- Carries a swinging wheel arm in a rover's side frame. The arm turns on it and the pin stays still.
- Datum: outer face of the outer frame plate.
- Outer plate: 4 thick, 20 mm hole. Inner plate: from 124 to 130, 15.4 mm hole.
- The arm's plastic bushes have 20 mm bores and are 15 long. At the hardest-worked hinge they are centred at 13.5 and 114.5.
- Load there: 7 kN across the pin for an instant, half on each bush.
- Tightening the pin must not squeeze the frame onto the arm.
- It has to come out for service after seasons in mud.
- Six per rover, 120 a year.

Rust would wear the plastic bushes and seize the pin in its plates, so I turn it from stainless 303, which cuts freely.

The shank is 19.95 mm, to run in 20 mm bushes. At 124 mm it steps down to 15 mm and passes into the inner plate. An M8 screw in the tip pulls that shoulder against the plate. The clamping force stays in the plate and the arm remains free. The tip ends 1 mm short of the plate's far face, so the screw's washer bears on the plate and not on the pin.

The worst bending is at the inner bush: 3.5 kN × 12.5 mm = 44 N m. With the M8 hole taken off, that is about 57 MPa.

The flat head is 32 mm across and 4 mm thick, with two flats 30 mm apart to hold it while the screw is turned.

The model, in CadQuery:

```python
"""Hinge pin."""

import cadquery as cq

PLATE = 4
LEAD_IN = 0.5
FRAME_HALF = 60
INNER_PLATE = 6  # the inner cheek bends under the track's side loads
PIN_D = 20
PIN_PLAY = 0.05
AXLE_D = 15
HEAD = 4
DRAW = 1
END_THREAD = 17
END_DRILL = 22

head_d = 32
steps = [(PIN_D - PIN_PLAY, 2 * FRAME_HALF + PLATE), (AXLE_D, 2 * FRAME_HALF + PLATE + INNER_PLATE - DRAW)]

edge, length = [(0, HEAD), (head_d / 2 - LEAD_IN, HEAD), (head_d / 2, HEAD - LEAD_IN), (head_d / 2, 0)], 0
for d, end in steps:
    edge += [(d / 2, -length), (d / 2, LEAD_IN - end), (d / 2 - LEAD_IN, -end)]
    length = end

pin = cq.Workplane("XZ").polyline([*edge, (0, -length)]).close().revolve(360, (0, 0), (0, 1))
flats = (
    cq.Workplane("XY")
    .pushPoints([(-head_d / 2 - 1, 0), (head_d / 2 + 1, 0)])
    .box(4, head_d, HEAD, centered=(True, True, False))
)
end_face = cq.Workplane("XY", origin=(0, 0, -length))
pin = (
    pin.cut(flats)
    .cut(end_face.circle(4).extrude(END_THREAD))
    .cut(end_face.circle(3.4).extrude(END_DRILL))
)

result = pin
```
